A webbing strap holds the battery on a small quadcopter. It needs a ring to pull against: one end of the strap is sewn round it for good, and the free end passes through, turns back and closes on itself.

Requirements:
- webbing 15 mm wide and 1.5 mm thick, with hook tape 14 mm wide and 0.8 mm thick sewn on its free end
- room for the sewn eye and the free end side by side
- about 20 N in the strap when it is pulled tight by hand, so 40 N on each side of the ring
- no edge that cuts webbing, and no rust from damp hands
- as light and flat as possible, since it lies against a soft lithium pack
- 300 a year, without special tooling.

Round wire has no edge along its length to cut the webbing, and four bends make the ring on an ordinary wire bender. At this number a stamped or cast buckle would need a tool of its own.

The ring measures 19 x 5.7 mm between wire centres. With 2 mm wire that leaves an opening of 17 x 3.7 mm: 2 mm more than the webbing's width, and room for two layers of 1.5 mm. While the free end is threaded, its hook tape makes that 3.8 mm, so the webbing must be squeezed by 0.1 mm, which it allows. Once the strap is closed, the tape lies beyond the ring.

The ends meet in the middle of one long side with a 0.2 mm gap. They aren't welded, because the sewn eye covers them. Each half of that side is then a short cantilever. Its 20 N acts at about 5.75 mm from the short side's centreline: 115 N mm on 0.785 mm³, or 146 MPa, far below what hard-drawn stainless 304 bears. The bends have a radius of 2.4 mm at the wire's centre.

The two cut ends are another matter. Left square, they have sharp rims that press on the webbing inside the sewn eye. Both rims are therefore rounded to 0.3 mm. This is done on the straight wire, before it is bent and plated, since the 0.2 mm gap lets no tool in afterwards.

The part in CadQuery (millimetres):

```python
"""Buckle. A loop of hard-drawn wire, brass plated; its ends meet inside the strap's sewn eye."""

import math
import cadquery as cq

STRAP_EYE = (11.4, 61)
STRAP_NOSE = (15, 66.7)
BUCKLE_WIRE, BUCKLE_BEND, BUCKLE_W, BUCKLE_GAP = 2, 2.4, 19, 0.2
BUCKLE_H = round(math.dist(STRAP_EYE, STRAP_NOSE) - 1, 1)

w, h, gap = BUCKLE_W / 2, BUCKLE_H, BUCKLE_GAP / 2
r = BUCKLE_BEND

path = (
    cq.Workplane("XY")
    .moveTo(gap, 0)
    .lineTo(w - r, 0)
    .tangentArcPoint((r, r))
    .lineTo(w, h - r)
    .tangentArcPoint((-r, r))
    .lineTo(-w + r, h)
    .tangentArcPoint((-r, -r))
    .lineTo(-w, r)
    .tangentArcPoint((r, -r))
    .lineTo(-gap, 0)
    .wire()
)

buckle = (
    cq.Workplane("YZ", origin=(gap, 0, 0))
    .circle(BUCKLE_WIRE / 2)
    .sweep(path)
    .faces("%PLANE")
    .edges()
    .fillet(0.3)  # the cut ends' rims, which press on the webbing
)

result = buckle
```
